A bench robot's hollow base stands on a flat bench plate and needs a removable floor that keeps fingers and dropped screws away from the motor and wiring inside; fitters also work through this opening. The opening is Ø114 mm, inside a round recess of Ø134 mm that goes 6 mm up from the bench plane, with four M4 threads on a Ø123 mm circle in the recess's face. Nothing may stand below the bench plane, the motor's sockets end 9 mm above it, and the floor carries no load; 1,500 are needed a year, for dry indoor use.

The floor only has to close a hole, so a flat disc is enough. I cut it by laser from 1.5 mm mild steel, which needs no tool, and zinc plate it.

The thickness follows from the recess. An M4 cap head is 4 mm high, so plate and head take 5.5 of the 6 mm and stay 0.5 mm clear of the bench. A 2 mm plate would bring the heads level with it. The plate's upper face lies against the recess, 3 mm below the motor's sockets.

At Ø133 mm the disc has 0.5 mm of room all round and overlaps the opening by 9.5 mm. The four holes are Ø4.5 mm, which leaves 2.75 mm of metal outside each.

The model, in build123d:

```python
"""Bottom plate; z = 0 is its lower face, 4.5 mm above the bench plane."""

import math
from build123d import *

CLEAR = {2.5: 2.9, 3: 3.4, 4: 4.5, 5: 5.5, 8: 9}


def polar(r, angle, about=(0, 0)):
    return about[0] + r * math.cos(math.radians(angle)), about[1] + r * math.sin(math.radians(angle))


def ring(d, count, start=0, about=(0, 0)):
    """A bolt circle."""
    return [polar(d / 2, start + 360 * k / count, about) for k in range(count)]


FLOOR_SEAT_D = 134
FLOOR_T = 1.5
FLOOR_SCREWS = ring(123, 4, 45)

with BuildPart() as plate:
    with BuildSketch():
        Circle(FLOOR_SEAT_D / 2 - 0.5)
        with Locations(*FLOOR_SCREWS):
            Circle(CLEAR[4] / 2, mode=Mode.SUBTRACT)
    extrude(amount=FLOOR_T)

result = plate.part
```
